- Protects the desktop under the foot of a monitor arm and keeps the foot from sliding.
- Datum: the pole's axis, with x pointing in from the desk's edge.
- The foot is a hollow casting, an ellipse 124 mm along x and 98 mm across, centred at x = 7. Its underside offers a rim about 3 mm wide and ribs 4 mm thick.
- A steel clamp leg, 65 mm wide, runs under the foot from the desk's edge to x = 40, with front corners of 16 mm radius. Its lower face lies 3 mm below the foot's underside and also rests on the desk.
- The clamp pulls with 2,500 N, and the screen's overhang leans the foot with up to 65 N m, in any direction.
- Room temperature, on varnished or laminated tops.
- One per arm, 50,000 a year.

The sheet is 3 mm thick, the step between foot and leg, so rubber and steel reach the desk together.

EPDM rubber grips a smooth top. Self-adhesive sheet cut with a steel-rule die is enough for a flat shape, and it needs no mould.

The outline follows the foot but stays 1 mm inside its edge, out of sight. The cut-out clears the leg by 2 mm at the sides and front and has the same 16 mm corners. What remains is a horseshoe: 26 mm wide in front and up to 13.5 mm at the sides, so the foot has rubber under it when the screen leans forward or sideways. The two tails end in 3 mm rounds, because sharp points would peel.

The adhesive holds only on the rim and ribs. That is a narrow backing, but in use the sheet is trapped between foot and desk.

The part in CadQuery (millimetres):

```python
"""Cushion."""

import math

import cadquery as cq

BRACKET_W = 65
LEG_END, LEG_CORNER = 40, 16  # top leg, under the base
BASE_D, BASE_W, BASE_X, CUSHION_T = 124, 98, 7, 3

TIP_R = 3
rx, ry = BASE_D / 2 - 1, BASE_W / 2 - 1
notch_x, notch_y = LEG_END + 2, (BRACKET_W + 4) / 2


def tip_round(t):
    """Centre of a tip round touching the ellipse at parameter t, and the touching point."""
    x, y = BASE_X + rx * math.cos(t), ry * math.sin(t)
    nx, ny = math.cos(t) / rx, math.sin(t) / ry
    n = math.hypot(nx, ny)
    return (x - TIP_R * nx / n, y - TIP_R * ny / n), (x, y)


# the round also touches the notch's long side
low, high = math.pi / 2, math.pi
for _ in range(60):
    t = (low + high) / 2
    if tip_round(t)[0][1] > notch_y + TIP_R:
        low = t
    else:
        high = t
(cx, cy), (tx, ty) = tip_round(t)
angle = math.degrees(t)

cushion = (
    cq.Workplane("XY")
    .moveTo(cx, notch_y)
    .lineTo(notch_x - LEG_CORNER, notch_y)
    .tangentArcPoint((LEG_CORNER, -LEG_CORNER))
    .lineTo(notch_x, LEG_CORNER - notch_y)
    .tangentArcPoint((-LEG_CORNER, -LEG_CORNER))
    .lineTo(cx, -notch_y)
    .threePointArc((cx - TIP_R, -cy), (tx, -ty))
    .ellipseArc(rx, ry, 360 - angle, 360)
    .ellipseArc(rx, ry, 0, angle)
    .threePointArc((cx - TIP_R, cy), (cx, notch_y))
    .close()
    .extrude(CUSHION_T)
)

result = cushion
```
